Bare bolt ends under a sun lounger's back scratch hands and snag towels. Please design something to hide them.

There are four to a lounger, so 80,000 a year. Each goes over an M6 locknut that sits on an 18 mm washer. Measured from the washer's face:
- the nut's hexagon is 10 mm across flats and 5.2 mm high
- a round collar, 9.4 mm across at most, continues to 7 mm
- the bolt's end reaches up to 10.6 mm

It goes on by hand as the last step of assembly, and must stay on through knocks, sun and pool water. Service staff must be able to take it off to reach the nut. It carries no load, and should cost next to nothing.

A thin acorn-shaped cap, pushed over the hexagon, needs no extra fastener. Inside it is 12.4 mm deep, so it clears a bolt end at 10.6 mm. Outside it is 13.5 mm long, with a rounded top that won't catch skin or cloth.

The hexagonal socket is 10.3 mm across flats, loose on a 10 mm nut. The grip comes from six small ribs, one on each flat, which close the opening to 9.6 mm. The 1.1 mm wall springs outward by the 0.4 mm difference, so ordinary variation in nut size doesn't decide whether the cap fits. The ribs begin just above the mouth with round ends, so the cap finds the nut before it has to be pushed.

Polyethylene is cheap, tough and flexible enough to be pulled off and refitted. Left plain it turns brittle in the sun, so the cap is moulded in a black grade with about 2% of fine carbon black. At 80,000 a year it is injection moulded in a multi-cavity tool. The cap is parted at its mouth, and its hexagon has half a degree of draft.

The part in FreeCAD (millimetres):

```python
"""Nut cover. A thin acorn whose hexagon springs out over the nut, and grips each flat with a rib."""

import math

import FreeCAD as App
import Part
from FreeCAD import Vector

RIB_W = 1.2
NUT_AF = 10
COVER_L, COVER_HEX, COVER_WALL, COVER_PLAY, COVER_GRIP = 13.5, 5.5, 1.1, 0.15, 0.4
DRAFT = 1

inside = NUT_AF / 2 + COVER_PLAY


def hexagon(apothem, z):
    r = apothem / math.cos(math.pi / 6)
    corners = [
        Vector(r * math.cos(math.radians(60 * i)), r * math.sin(math.radians(60 * i)), z)
        for i in range(6)
    ]
    return Part.makePolygon(corners + corners[:1])


def acorn(wall):
    dome = Part.makeCone(NUT_AF / 2 + wall, NUT_AF / 2 + wall - COVER_PLAY, COVER_L - COVER_WALL + wall)
    top_edges = [e for e in dome.Edges if e.BoundBox.ZMin > COVER_HEX]
    dome = dome.makeFillet(3 + wall, top_edges)

    height = COVER_HEX + wall
    narrowing = height * math.tan(math.radians(DRAFT / 2))
    skirt = Part.makeLoft(
        [hexagon(inside + wall, 0), hexagon(inside + wall - narrowing, height)], True, True
    )
    return skirt.fuse(dome)


rib_place = Vector((NUT_AF - COVER_GRIP + RIB_W) / 2, 0, RIB_W)
rib = Part.makeCylinder(RIB_W / 2, COVER_HEX - RIB_W, rib_place)
rib_end = Part.makeSphere(RIB_W / 2, rib_place)
rib = rib.fuse(rib_end)
ribs = [rib.rotated(Vector(0, 0, 0), Vector(0, 0, 1), 30 + 60 * i) for i in range(6)]

cover = acorn(COVER_WALL).cut(acorn(0)).multiFuse(ribs).removeSplitter()

result = cover
Part.show(result)
```
